- What it does: takes the drive from a mitre gear at 90° and turns the input shaft of a robot wrist's bend reducer.
- Datum: the crossing point of the two gear axes; all distances run along this part's axis.
- Mating gear: 18 teeth, module 4, ratio 1:1.
- One ball bearing, 40 x 80 x 18, from 48 to 66. Its inner ring turns against the load.
- Reducer input shaft: 36 mm outside, begins at 82, with a blind bore of 20 mm, 38 deep, and a keyway for a 6 x 6 x 16 key. A 0.5 mm shim lies before it and sets the mesh.
- Peak torque 57.5 N m at up to 1,620 rpm, in grease.
- 400 pieces a year.

The reducer's shaft supports the far end, so one bearing is enough if it sits close to the teeth. I put its shoulder at 48, 6 mm behind the gear's back face.

From there the shaft steps down: 40.01 mm for a light press in the bearing, 32 mm up to the shim at 81.5, then a 20.02 mm shank to 118. That leaves 2 mm before the bottom of the reducer's bore.

The shank's 0.02 mm of interference gives about 73 MPa of contact pressure. Over 35 mm, less the keyway's width, that holds some 140 N m at a friction of 0.1, well above 57.5, so the key is a back-up. The key seat is 3.5 mm deep; even a round shank of the 16.5 mm that it leaves would see only 65 MPa of shear at peak.

It is a solid piece of 16MnCr5, turned from bar. Teeth and key seat are milled, the whole is case-hardened 0.5 mm deep, and shank and bearing seat are ground.

The model, in build123d:

```python
"""Bend bevel."""

import math
from collections import namedtuple
from build123d import *

Flat = namedtuple("Flat", "side low high floor top corner", defaults=(40,))  # face or pocket between two corners
Back = namedtuple("Back", "side d root floor top")  # far side of a flange, from its rim d in to the root
Holes = namedtuple("Holes", "side points d top depth kind", defaults=("drill",))  # drill, flat, ream, tap or tap through
Slot = namedtuple("Slot", "side start end floor top")  # one pass of the end mill, between two centres
Round = namedtuple("Round", "outside inside", defaults=((),))  # contours of (diameter, z), z rising
Bearing = namedtuple("Bearing", "name bore outside width")
Bevel = namedtuple("Bevel", "module count front back")  # mitre gear; faces measured from the apex
PITCH = {3: 0.5, 4: 0.7, 5: 0.8, 6: 1, 8: 1.25, 10: 1.5, 12: 1.75, 16: 2, 20: 2.5, 24: 3}
KEY_RISE = {6: 2.5, 8: 3, 10: 3}  # DIN 6885: how far a key of that width stands out of its shaft
CENTRE = (0, 0)
LEAD = 0.8
EDGE = 0.5
SNUG = 0.02
END_MILL = 20
BEVEL_THINNED = 0.03
PRESSURE_ANGLE = 20
SHIM = 0.5  # DIN 988, behind every mitre gear; each pack is picked in steps of 0.05 to set its mesh


def sign(side):
    return 1 if side[0] == "+" else -1


def polar(radius, angle, at=CENTRE):
    return at[0] + radius * math.cos(math.radians(angle)), at[1] + radius * math.sin(math.radians(angle))


def oblong(u0, v0, u1, v1, radius=0):
    return [(u0, v0, radius), (u1, v0, radius), (u1, v1, radius), (u0, v1, radius)]


def steps(start, *lands, bore=False):
    """The contour of a shaft or bore from lands (diameter, end), with each outer edge chamfered."""
    way, points = -1 if bore else 1, []
    for k, (d, end) in enumerate(lands):
        before, after = (min(EDGE, way * (d - lands[n][0]) / 4) if 0 <= n < len(lands) else EDGE for n in (k - 1, k + 1))
        points += [(d - 2 * way * before, start), (d, start + before)] if before > 0 else [(d, start)]
        points += [(d, end - after), (d - 2 * way * after, end)] if after > 0 else [(d, end)]
        start = end
    return points


def cone_point(bevel, height):
    """(diameter, z) on a mitre gear's back cone, so many modules above the pitch cone."""
    radius, lift = bevel.module * bevel.count / 2, height * bevel.module * math.sqrt(0.5)
    return 2 * (radius + lift), radius - lift


def bevel_head(bevel):
    """The contour of a mitre gear's blank: tip cone, land and back cone."""
    d, z = cone_point(bevel, 0.8)
    return [(d * bevel.front / z, bevel.front), (d - 0.8, z * (d - 0.8) / d), (d - 0.8, z + 0.4), (d - 2 * (bevel.back - z), bevel.back)]


CENTRE_BEARING = Bearing("ball bearing 6820 C3", 100, 125, 13)
CARTRIDGE_BEARING = Bearing("angular contact bearing 7008, matched for light preload", 40, 68, 15)
MITRE_BEARING = Bearing("ball bearing 6208", 40, 80, 18)


def grip(bearing):
    """The interference of the one ring that turns against its load (k5, M6). The other slides into an H7 bore or onto an h6 shaft, between shoulders.
    A matched pair keeps its preload only on a js4 shaft, where its nut holds it."""
    return SNUG / 10 if bearing == CARTRIDGE_BEARING else SNUG if bearing == CENTRE_BEARING else SNUG / 2


def journal(bearing):
    return bearing.bore + grip(bearing)


MITRE_SEAT = 48
SHANK = 20
LARGE_BEVEL = Bevel(4, 18, 28, 42)
BEND_INPUT_AT = 82


def mitre_shaft(bevel, *lands):
    return bevel_head(bevel) + [(lands[0][0], bevel.back)] + steps(bevel.back, *lands)[2:]


BEND_BEVEL = Round(mitre_shaft(LARGE_BEVEL, (50, MITRE_SEAT), (journal(MITRE_BEARING), MITRE_SEAT + 19), (32, BEND_INPUT_AT - SHIM), (SHANK + SNUG, 118)))
KEY = 6
KEY_LENGTH = 16
BEND_KEY_AT = 102


def point(side, at, level):
    place = list(at)
    place.insert("XYZ".index(side[1]), level)
    return Vector(*place)


def plane(side, level=0, at=CENTRE):
    """The work plane that faces that side."""
    return Plane(point(side, at, level), x_dir=point(side, (1, 0), 0), z_dir=point(side, CENTRE, sign(side)))


def on(side, level=0, at=CENTRE, turn=0):
    return plane(side, level, at).location * Rot(0, 0, turn)


def closed(bends):
    """The face inside a chain of corners (one point) and arcs (three), joined by lines."""
    edges = []
    for here, following in zip(bends, bends[1:] + bends[:1]):
        if len(here) == 3:
            edges.append(Edge.make_three_point_arc(*here))
        if (following[0] - here[-1]).length > 1e-6:
            edges.append(Edge.make_line(here[-1], following[0]))
    return Face(Wire(edges))


def outline(corners):
    """A polygon of (u, v) or (u, v, corner radius)."""
    points, bends = [Vector(c[0], c[1]) for c in corners], []
    for k, (here, corner) in enumerate(zip(points, corners)):
        if len(corner) < 3 or not corner[2]:
            bends.append([here])
            continue
        back, ahead = (points[k - 1] - here).normalized(), (points[(k + 1) % len(points)] - here).normalized()
        half = math.acos(back.dot(ahead)) / 2
        run, sag = corner[2] / math.tan(half), corner[2] / math.sin(half) - corner[2]
        bends.append([here + back * run, here + (back + ahead).normalized() * sag, here + ahead * run])
    return closed(bends)


def belt(circles, inset=0):
    """The outline of a belt laid anticlockwise round circles (u, v, radius); it passes outside those of negative radius."""
    circles = [(u, v, r - inset) for u, v, r in circles]
    normals = [math.degrees(math.atan2(b[1] - a[1], b[0] - a[0]) - math.acos((a[2] - b[2]) / math.dist(a[:2], b[:2])))
               for a, b in zip(circles, circles[1:] + circles[:1])]
    bends = []
    for k, (u, v, r) in enumerate(circles):
        sweep = (normals[k] - normals[k - 1]) % math.copysign(360, r)
        bends.append([Vector(*polar(r, normals[k - 1] + sweep * part, (u, v))) for part in (0, 0.5, 1)])
    return closed(bends)


def spun(axis, section, at=CENTRE):
    """A body of revolution from corners (radius, level) about a line along X, Y or Z."""
    return on("+" + axis, 0, at) * Solid.revolve(Plane.XZ * outline(section), 360, Axis.Z)


def hole_section(cut):
    """Corners (radius, height over the mouth) of a drilled, counterbored, reamed or tapped hole."""
    r, depth = cut.d / 2, cut.depth
    section = [(0, 0.01), (r, 0.01), (r, -depth)]
    if cut.kind in ("tap", "ream"):
        core, end = ((cut.d - PITCH[cut.d]) / 2, depth + 2 * PITCH[cut.d]) if cut.kind == "tap" else (r - 0.15, depth + 1)
        return section + [(core, -depth), (core, -end), (0, -end - core * math.tan(math.radians(20)))]
    return section + [(0, -depth)]


def removed(cut):
    """The bodies that a machined feature takes away."""
    if isinstance(cut, Holes):
        hole = spun("Z", hole_section(cut))
        return [on(cut.side, cut.top, at) * hole for at in cut.points]
    if isinstance(cut, Back):
        return [spun(cut.side[1], oblong(cut.root / 2, cut.floor, cut.d / 2 + 5, cut.top))]
    depth = abs(cut.top - cut.floor)
    if isinstance(cut, Slot):
        bed = plane(cut.side, cut.floor)
        ends = [bed.to_local_coords(point(cut.side, at, cut.floor)) for at in (cut.start, cut.end)]
        return [bed.location * Solid.extrude(belt([(end.X, end.Y, END_MILL / 2) for end in ends]), (0, 0, depth + 0.2))]
    if isinstance(cut, Flat):
        middle, (u, v) = [(a + b) / 2 for a, b in zip(cut.low, cut.high)], [(b - a) / 2 for a, b in zip(cut.low, cut.high)]
        return [on(cut.side, cut.floor, middle) * Solid.extrude(outline(oblong(-u, -v, u, v, cut.corner)), (0, 0, depth + 0.2))]
    r = cut.d / 2
    mouth = [(r, depth - LEAD), (r + LEAD + 0.2, depth + 0.2)] if cut.fit else [(r, depth + 0.2)]
    return [on(cut.side, cut.floor, cut.at) * spun("Z", [(0, 0), (r, 0), *mouth, (0, depth + 0.2)])]


def machine(cuts):
    for cut in cuts:
        add(removed(cut), mode=Mode.SUBTRACT, clean=False)


def turned(shape):
    """Revolves the section between a piece's outer and inner contours."""
    inside = list(shape.inside)
    if not inside or inside[0][0] == 0:
        inside.insert(0, (0, shape.outside[0][1]))
    if inside[-1][0] == 0:
        inside.append((0, shape.outside[-1][1]))
    revolve(Plane.XZ * outline([(d / 2, z) for d, z in shape.outside + inside[::-1]]), Axis.Z)


def half_tooth(module, count, radius, backlash):
    """Half the angle that an involute tooth spans at that radius."""
    pitch_radius, pressure = module * count / 2, math.radians(PRESSURE_ANGLE)
    roll = math.acos(min(1, pitch_radius * math.cos(pressure) / radius))
    return math.degrees((math.pi * module / 2 - backlash) / (2 * pitch_radius) + math.tan(pressure) - pressure - math.tan(roll) + roll)


def key_plane(level):
    """The floor of the key seat in a mitre gear's shank."""
    return Plane((SHANK / 2 + KEY_RISE[KEY] - KEY, 0, level), x_dir=(0, 0, 1), z_dir=(1, 0, 0))


def key_seat(level):
    with BuildSketch(key_plane(level)) as slot:
        SlotOverall(KEY_LENGTH, KEY)
    extrude(slot.sketch, KEY, mode=Mode.SUBTRACT)


def bevel_flank(bevel, side):
    """One flank of the tooth gap on +x, as an arc on the back cone's tangent plane."""
    count, slant = bevel.count * math.sqrt(2), math.sqrt(0.5)
    distance, points = bevel.module * count / 2, []
    for height in (-1, 0, 1):
        radius = distance + height * bevel.module
        up, across = polar(radius, 180 / count - half_tooth(bevel.module, count, radius, BEVEL_THINNED))
        points.append(Vector(up * slant, side * across, (2 * distance - up) * slant))
    return points


def bevel_teeth(bevel):
    sections = [closed([[p * size for p in bevel_flank(bevel, side)][::side] for side in (1, -1)]).outer_wire() for size in (0.6, 1.1)]
    gap = Solid.make_loft(sections, ruled=True)
    add([gap.rotate(Axis.Z, 360 * k / bevel.count) for k in range(bevel.count)], mode=Mode.SUBTRACT)


shape = BEND_BEVEL
bevel = LARGE_BEVEL
key_at = BEND_KEY_AT
cuts = ()

with BuildPart() as gear:
    turned(shape)
    key_seat(key_at)
    machine(cuts)
    bevel_teeth(bevel)

result = gear.part
```
